When a mower drives into its dock, two prongs have to find two contact plates. This piece guides them from the slot in the hood. Datum: ground under the drive axle, y rearward, x from the centre line.

Prongs: 20 wide, 8 thick, centred at x ±26 and z 135, arriving up to 25 mm off line. The slot is a pointed oval, 162 by 35 mm, centred at y −337, z 139. It leans back 0.55 mm for each millimetre of height, and its tips sweep back by 0.0013 x². It lies at the back of a hollow in the hood, 222 by 62 mm and 15 mm deep. The hood's wall there is 3.2 mm thick. Two bosses in the hood face down at (±88, −310, 138), for 3.5 mm screws.

The contact plates have their front faces at y −292.6, x 9 to 43 on each side. They belong to the chassis, and a knock moves the hood, with your piece, 12 mm towards them. Hands lift the mower by this slot. Outdoors, 40,000 a year.

Off-line prongs must be steered before they reach the plates, and the plates must never be touched by the hood. The throat therefore ends at y −309: 16 mm ahead of them, and still 4 mm after a full knock.

The mouth is as wide as the slot, and its front edge is trimmed to the hood's wall with a gap of 0.6 mm. From there the walls close in to a pointed oval of 92 by 22 mm. Prongs 8 mm thick have 2 mm of play up and down there when centred, and the oval alone would give them about 5 mm sideways. Further off line they would be likely to stick on its flat side walls. A post 20 mm wide crosses the throat in the gap between them, 6 mm clear of each when centred.

Those side walls stand at about 70° to the prongs' way, and by themselves would take in only about 5 of the 25 mm. So each carries two ribs, at z 132.5 and 137.5, whose edges run straight from x ±62, y −327 to x ±39 at y −311. A prong 25 mm off line reaches out to x 61, so it meets them. They stand at 55° to its way, on which it slides up to a friction coefficient of 0.69. The slot is open there, so the trim at the front leaves the ribs whole.

The ribs leave the prongs 3 mm of play sideways, and the inner one passes the post nearly 3 mm clear. At x 39 the oval still gives a prong about 1 mm up and down; at x 41 it would be 0.2 mm. They are ribs because a slanting wall ahead of the side wall would close off a hollow that no tool reaches, and a solid block would sink.

It is ASA for the sun, 2.2 mm thick, moulded and drawn along y. Two lugs, about 2.5 mm thick, lie under the hood's bosses. Their screw holes are open to the rear, so they draw without slides.

The model, in build123d:

```python
"""Nose funnel."""

import math
from build123d import *

SIDES = (1, -1)
DRAFT, SLIGHT = 1.0, 0.6  # on walls; on ribs, bosses and bores
CLEAR = {2.9: 3.2, 3.5: 3.9, 3.9: 4.3}
HOOD_WALL = 3.2
SLOT_Z, SLOT_Y, SLOT_W, SLOT_H = 139, -337, 162, 35
SLOT_LEAN, SLOT_BOW = 0.55, 0.0013  # the slot leans back, and its tips sweep back with the nose
DISH_W, DISH_H, DISH_DEPTH = 222, 62, 15
FUNNEL_WALL, THROAT_W, THROAT_H, THROAT_Y, THROAT_Z, FUNNEL_POST = 2.2, 92, 22, -309, 135, 20
FUNNEL_SCREWS, FUNNEL_LUG_T = [(s * 88, -310, 138) for s in SIDES], 2.6
# Ribs that steer the prongs: the line of their edges, their width, thickness and front end, and how far they lie above and below the prongs' middle
GUIDE_EDGE, GUIDE_W, GUIDE_T, GUIDE_NOSE_Y, GUIDE_UP = [(39, -311), (65, -329)], 25, 1.5, -327, 2.5


def tan(degrees):
    return math.tan(math.radians(degrees))


def polar(r, degrees):
    return r * math.cos(math.radians(degrees)), r * math.sin(math.radians(degrees))


def oblong(width, length, x=0, y=0):
    return [(x + a * width / 2, y + b * length / 2) for a, b in ((1, -1), (1, 1), (-1, 1), (-1, -1))]


def outset(points, by, closed=True):
    """An anticlockwise outline with its sides moved outward."""
    out, n = [], len(points)
    for k, p in enumerate(points):
        p, before, after = Vector(p), Vector(points[k - 1]), Vector(points[(k + 1) % n])
        a = (p - before if closed or k else after - p).normalized()
        b = (after - p if closed or k < n - 1 else p - before).normalized()
        way = (a + b) / (1 + a.dot(b))
        out.append((p.X + by * way.Y, p.Y - by * way.X))
    return out


def rounded(points, radii=0, plane=Plane.XY, out=0.0):
    """An anticlockwise polygon with rounded corners, moved outward by out, as a wire."""
    edges, ends, points, n = [], [], outset(points, out), len(points)
    for k, r in enumerate(radii if isinstance(radii, (list, tuple)) else [radii] * n):
        p = Vector(points[k])
        a, b = (Vector(points[k - 1]) - p).normalized(), (Vector(points[(k + 1) % n]) - p).normalized()
        half = math.radians(a.get_angle(b)) / 2
        r = max(r + out * math.copysign(1, b.cross(a).Z), 0.3) if r else 0
        run = r / math.tan(half)
        ends.append((p + a * run, p + (a + b).normalized() * (r / math.sin(half) - r) if r else p, p + b * run, r))
    for k, (start, middle, end, r) in enumerate(ends):
        if r:
            edges.append(Edge.make_three_point_arc(start, middle, end))
        edges.append(Edge.make_line(end, ends[(k + 1) % n][0]))
    return plane * Wire(edges)


def prism(points, radii, z0, z1, draft=DRAFT, out=0.0, plane=Plane.XY):
    """A rounded polygon at z0, drawn to z1 with draft; it widens if the draft is negative."""
    return Solid.make_loft([rounded(points, radii, plane.offset(z0), out), rounded(points, radii, plane.offset(z1), out - abs(z1 - z0) * tan(draft))],
                           ruled=True)


def peg(at, d, height, draft=0.0, way=(0, 0, 1)):
    """A boss, pin or hole of diameter d at its start; it runs against way if height is negative."""
    plane = Plane(at, z_dir=Vector(way) * math.copysign(1, height))
    return Solid.make_cone(d / 2, d / 2 - abs(height) * tan(draft), abs(height), plane) if draft else Solid.make_cylinder(d / 2, abs(height), plane)


def slab(x, y, z):
    """The box between two values each of x, y and z."""
    return Solid.make_box(abs(x[1] - x[0]), abs(y[1] - y[0]), abs(z[1] - z[0]), Plane((min(x), min(y), min(z))))


def lens(width, height, y, lean=0.0, bow=0.0, z=SLOT_Z):
    """The nose slot's outline: a pointed oval."""
    flat = [(width / 2 * c, height / 2 * s * (0.8 + 0.2 * s * s)) for c, s in (polar(1, a) for a in range(0, 360, 15))]
    return Wire([Edge.make_spline([(x, y + lean * up + bow * x * x, z + up) for x, up in flat], periodic=True, parameters=list(range(25)))])


def dish(out):
    """The hollow round the nose slot."""
    back = SLOT_Y - 1.5 * out
    return Solid.make_loft([lens(DISH_W + 20, DISH_H + 30, -410),
                            lens(DISH_W - out, DISH_H - out, back - DISH_DEPTH, SLOT_LEAN, SLOT_BOW * 1.6),
                            lens(SLOT_W - 4, SLOT_H - 3, back + 1, SLOT_LEAN, SLOT_BOW),
                            lens(20, 6, back + 3, SLOT_LEAN)], ruled=True)


def funnel_body(out, through=0.0):
    width, height, z = SLOT_W + 2 * out, SLOT_H - 5 + 2 * out, SLOT_Z - 2.5
    throat = (THROAT_W + 5 * out, THROAT_H + 2.2 * out)
    return Solid.make_loft([lens(width + 2, height + 1.4, -365 - through, z=z), lens(width, height, SLOT_Y + 9.5 + out / 2, SLOT_LEAN, SLOT_BOW, z),
                            lens(*throat, THROAT_Y - FUNNEL_WALL + 0.6 * out, z=THROAT_Z),
                            lens(throat[0] - 0.2, throat[1] - 0.2, THROAT_Y + through, z=THROAT_Z)], ruled=True)


def guides():
    """Two ribs on each side wall, whose slanting edges steer the prongs into the throat."""
    (inside, back), (outside, front) = GUIDE_EDGE
    way_in = prism([(-outside, front), (outside, front), (inside, back), (-inside, back)], 0, THROAT_Z - 10, THROAT_Z + 10, 0)
    return [prism(oblong(GUIDE_W, GUIDE_T, s * (inside + GUIDE_W / 2), THROAT_Z + k * GUIDE_UP), 0, -THROAT_Y - 1, -GUIDE_NOSE_Y, SLIGHT,
                  plane=Plane.XZ).cut(way_in) for s in SIDES for k in SIDES]


with BuildPart() as funnel:
    add(funnel_body(FUNNEL_WALL))
    for x, y, z in FUNNEL_SCREWS:
        lug = oblong(28, FUNNEL_LUG_T - 0.12, x - math.copysign(8, x), z - FUNNEL_LUG_T / 2)
        add(prism(lug, 0, -y - 6, -y + 22, -SLIGHT, plane=Plane.XZ))
        add([peg((x, y, z + 1), CLEAR[3.5], -5), slab((x - CLEAR[3.5] / 2, x + CLEAR[3.5] / 2), (y, y + 8), (z - 4, z + 1))], mode=Mode.SUBTRACT)
    # The room inside and the trim at the front leave the guides standing
    add([room.cut(*guides()) for room in (funnel_body(0, 0.3), dish(-HOOD_WALL - 0.6))], mode=Mode.SUBTRACT)
    add(slab((-FUNNEL_POST / 2, FUNNEL_POST / 2), (THROAT_Y - FUNNEL_WALL, THROAT_Y), (THROAT_Z - THROAT_H / 2 - 1, THROAT_Z + THROAT_H / 2 + 1)))

result = funnel.part
```
